- Carries both sliding jaws of a small pneumatic gripper and closes its cylinder. Datum: centre of the jaw-side face, z up, jaws travel along x.
- Jaws: side by side, pressed apart by 1.5 mm needle rollers between them, out to y ±4.9 and up to z 8.5, with lips out to y ±6 below z 0.8. Each rolls on two rows of 1.5 mm crossed rollers at y ±5.1, z 2.7 and 6.7.
- Rod: 4.96 diameter on z, with a 1.78 mm ring seal under a retainer whose shank is 8.06 × 1.2.
- Cylinder housing, 26 × 18, seated at z 13.7: oval mouth 17 × 10 at −30°, with a 1 mm ring seal round the spigot's foot against air at up to 8 bar; M2 screws at (−6.7, −6) and (6.7, 6); 2 mm dowel at (3.8, 7).
- Side mounting: M3 from the back or M2.5 right through, x ±10, z 10.8; 5 mm sleeves at the back. Front: M3 for a sensor kit at x 6.6, same height.
- Each jaw brings 70 N along z and up to 1.5 N m.
- Under 30 g; 10,000 a year.

Rollers of 1.5 mm need hard raceways, which rules out aluminium. I take 16MnCr5, or rather its like among moulding powders, MIM-8620, metal injection moulded because 10,000 a year pays for the mould, then case hardened and ground where things roll or fit.

The channel is 10.6 wide, 0.4 clear of each jaw, and 8.7 deep. Two 90° grooves in each wall guide the rollers, with a ramp 0.6 long at each end so that they run in gently. The walls are 3.7 thick. Eight outside pockets, 1.5 deep, take out about 2.5 g and still leave 1.3 of steel behind the grooves.

Above the channel, 5 mm of steel holds the 5.0 rod bore and the side mounting holes. The oval spigot, 16.94 × 9.94 and 2 high, centres the cylinder. It also gives height for the 8 mm seal recess, 3.2 deep: 2 for the ring and 1.2 for the retainer. The dowel's hole holds 3 mm of it, so that the halves fit one way only.

CAD program (CadQuery, mm):

```python
"""Guide housing."""

from math import atan2, degrees, radians, sqrt, tan
import cadquery as cq

BODY_L = 26
BODY_W = 18
GUIDE_H = 13.7
CORNER, EDGE, LEAD_IN = 0.4, 0.2, 0.3
PITCH = {2: 0.4, 2.5: 0.45, 3: 0.5, 4: 0.7}
DRILL_POINT = 140
RUN_OUT = 1.75  # pitches of drilled hole under a thread
TAP_LEAD = 1.5  # pitches at a thread's end that no screw can use
PILOT_D, PILOT_RUN_OUT = 1.8, 0.6  # drilled ahead of the reamer
MOUTH = 0.15  # chamfer on holes
BORE_L = 16
BORE_W = 9
BORE_ANGLE = -30
RELIEF = 0.5
MOUNT_PITCH, MOUNT_THREAD = 20, 3
SIDE_REACH = 6.9  # how deep the user's mounting screws may go
SIDE_THREAD_DEPTH = SIDE_REACH + TAP_LEAD * PITCH[MOUNT_THREAD]
SLEEVE_D, SLEEVE_DEPTH = 5, 2
TIE_AT = [(-6.7, -6), (6.7, 6)]  # housing screws
TIE_THREAD_DEPTH = 3.6
DOWEL_AT, DOWEL_D, DOWEL_L, DOWEL_OUT = (3.8, 7), 2, 5, 2  # ISO 2338; clocks the two housings, which fit one way only
SCREW = 2
CHANNEL_W, CHANNEL_H, FLARE, BEVEL = 10.6, 8.7, 1.3, 1
POCKETS, POCKET_PITCH, POCKET_W, POCKET_H, POCKET_DEPTH = 4, 6, 4, 7.2, 1.5
POCKET_R, POCKET_FLOOR_R, POCKET_EDGE = 1.1, 0.6, 0.3
CROSS_Z, CROSS_D = 10.8, 2.8  # passes ISO 4762 M2.5
KIT_X = 6.6  # thread for the inductive sensor kit
KIT_DEPTH = 5
SPIGOT_H, SPIGOT_PLAY = 2, 0.06  # oval pilot in the bore's mouth; the anodised coat takes 0.025 of the play
SPIGOT_GROW = RELIEF - SPIGOT_PLAY / 2
SEAL_SEAT_D, SEAL_SEAT_H = 8, 2  # groove of an AS568-008 X-ring on a 5 mm rod
RETAINER_H = 1.2
RECESS_DEPTH = SEAL_SEAT_H + RETAINER_H
GUIDE_Z, ROW_GAP = 4.7, 4
ROLLER_D = 1.5
RACE_GAP = 0.4  # between jaw and wall; each flank is 1.2 wide and bears on nine tenths of a roller's straight length
RUN_IN, RUN_IN_DEPTH = 0.6, 0.1  # ramp at each end of a raceway
ROLLER_Y = (CHANNEL_W - RACE_GAP) / 2
PRELOAD = 0.003  # set by the grade of the needles, which spring the channel's walls apart, so that the jaws run without play
RACE = ROLLER_D - PRELOAD
ROD_BORE = 5
MOUNT_X = (-MOUNT_PITCH / 2, MOUNT_PITCH / 2)
ROW_Z = (GUIDE_Z - ROW_GAP / 2, GUIDE_Z + ROW_GAP / 2)


def point_length(d):
    return d / 2 / tan(radians(DRILL_POINT / 2))


def core_depth(thread, depth):
    return depth + RUN_OUT * PITCH[thread]


def turned(outline):
    """A solid of revolution about z, from (radius, z) points."""
    return cq.Workplane("XZ").polyline(outline).close().revolve(360, (0, 0, 0), (0, 1, 0))


def tapped(thread, depth):
    """The room of a chamfered, tapped blind hole, down from z = 0."""
    r, core, deep = thread / 2, thread - PITCH[thread], core_depth(thread, depth)
    return turned([(0, 0), (0, -deep - point_length(core)), (core / 2, -deep), (core / 2, -depth), (r, -depth), (r, -MOUTH), (r + MOUTH, 0)])


def reamed(d, depth):
    """The room of a chamfered, reamed blind hole, down from z = 0; it ends in a step."""
    r, deep = d / 2, depth + PILOT_RUN_OUT
    return turned([(0, 0), (0, -deep - point_length(PILOT_D)), (PILOT_D / 2, -deep), (PILOT_D / 2, -depth), (r, -depth), (r, -LEAD_IN), (r + LEAD_IN, 0)])


def raceway(length):
    """The room of one row of crossed rollers, along x, with a ramp at each end."""
    ramp = (
        cq.Workplane("YZ", origin=(-length / 2, 0, 0))
        .polygon(4, sqrt(2) * (RACE + 2 * RUN_IN_DEPTH))
        .extrude(RUN_IN, taper=degrees(atan2(RUN_IN_DEPTH, RUN_IN)))
    )
    return (
        cq.Workplane("YZ")
        .polygon(4, sqrt(2) * RACE)
        .extrude(length / 2, both=True)
        .union(ramp)
        .union(ramp.mirror("YZ"))
    )


def rounded(width, height, r):
    """A rectangle with round corners."""
    return cq.Sketch().rect(width, height).vertices().fillet(r).reset()


def wall_pocket():
    """The room of one pocket in the guide housing's back wall, at x = 0."""
    wall = cq.Workplane("XZ", origin=(0, BODY_W / 2, 0))
    mouth = wall.placeSketch(
        rounded(POCKET_W + 2 * POCKET_EDGE, 2 * (POCKET_H + POCKET_EDGE), POCKET_R + POCKET_EDGE)
    ).extrude(POCKET_EDGE, taper=45)
    return (
        cq.Workplane("XZ", origin=(0, BODY_W / 2, 0))
        .placeSketch(rounded(POCKET_W, 2 * POCKET_H, POCKET_R))
        .extrude(POCKET_DEPTH)
        .faces("<Y")
        .edges()
        .fillet(POCKET_FLOOR_R)
        .union(mouth)
    )


housing = (
    cq.Workplane("XY")
    .box(BODY_L, BODY_W, GUIDE_H, centered=(True, True, False))
    .edges("|X and <Z")
    .chamfer(BEVEL)
    .edges("#X and (not >Z)")
    .chamfer(CORNER)
)

# Channel with chamfered ends, a flared mouth, and two 90 degree raceways in each wall
channel = (
    cq.Workplane("YZ")
    .polyline([
        (-CHANNEL_W / 2 - FLARE, 0),
        (CHANNEL_W / 2 + FLARE, 0),
        (CHANNEL_W / 2, FLARE),
        (CHANNEL_W / 2, CHANNEL_H),
        (-CHANNEL_W / 2, CHANNEL_H),
        (-CHANNEL_W / 2, FLARE),
    ])
    .close()
    .extrude(BODY_L / 2, both=True)
)
channel_end = (
    cq.Workplane("YZ", origin=(-BODY_L / 2, 0, 0))
    .rect(CHANNEL_W + 2 * CORNER, 2 * (CHANNEL_H + CORNER))
    .extrude(CORNER, taper=45)
)
housing = housing.cut(channel).cut(channel_end).cut(channel_end.mirror("YZ"))
race = raceway(BODY_L)
for side in (-1, 1):
    for z in ROW_Z:
        housing = housing.cut(race.translate((0, side * ROLLER_Y, z)))

# Four pockets in each broad face
pocket = wall_pocket()
for i in range(POCKETS):
    room = pocket.translate(((i - (POCKETS - 1) / 2) * POCKET_PITCH, 0, 0))
    housing = housing.cut(room).cut(room.mirror("XZ"))

# Oval spigot, recess for the rod seal and its retainer, rod bore, the housing screws' threads and the dowel's hole
spigot = (
    cq.Workplane("XY", origin=(0, 0, GUIDE_H))
    .slot2D(BORE_L + 2 * SPIGOT_GROW, BORE_W + 2 * SPIGOT_GROW, BORE_ANGLE)
    .extrude(SPIGOT_H)
    .faces(">Z")
    .edges()
    .chamfer(LEAD_IN)
)
housing = (
    housing.union(spigot)
    .copyWorkplane(cq.Workplane("XY", origin=(0, 0, GUIDE_H + SPIGOT_H)))
    .pushPoints([(0, 0)])
    .cskHole(SEAL_SEAT_D, SEAL_SEAT_D + 2 * EDGE, 90, RECESS_DEPTH)
    .copyWorkplane(cq.Workplane("YX", origin=(0, 0, CHANNEL_H)))
    .pushPoints([(0, 0)])
    .cskHole(ROD_BORE, ROD_BORE + 2 * LEAD_IN, 90, GUIDE_H)
)
for x, y in TIE_AT:
    housing = housing.cut(tapped(SCREW, TIE_THREAD_DEPTH).translate((x, y, GUIDE_H)))
housing = housing.cut(reamed(DOWEL_D, DOWEL_L - DOWEL_OUT).translate((*DOWEL_AT, GUIDE_H)))

# Side mounting: through holes, and the sensor kit's M3
housing = (
    housing.copyWorkplane(cq.Workplane("XZ", origin=(0, -BODY_W / 2, 0)))
    .pushPoints([(x, CROSS_Z) for x in MOUNT_X])
    .cskHole(CROSS_D, CROSS_D + 2 * EDGE, 90, BODY_W)
    .cut(
        tapped(MOUNT_THREAD, KIT_DEPTH)
        .rotate((0, 0, 0), (1, 0, 0), 90)
        .translate((KIT_X, -BODY_W / 2, CROSS_Z))
    )
)

# From the back the through holes are M3, under 5 mm sleeve seats; there the core is 2.6, not 2.8, which leaves a thread and still passes M2.5
housing = (
    housing.copyWorkplane(cq.Workplane("ZX", origin=(0, BODY_W / 2, 0)))
    .pushPoints([(CROSS_Z, x) for x in MOUNT_X])
    .cboreHole(MOUNT_THREAD, SLEEVE_D, SLEEVE_DEPTH, SIDE_THREAD_DEPTH)
)

result = housing
```
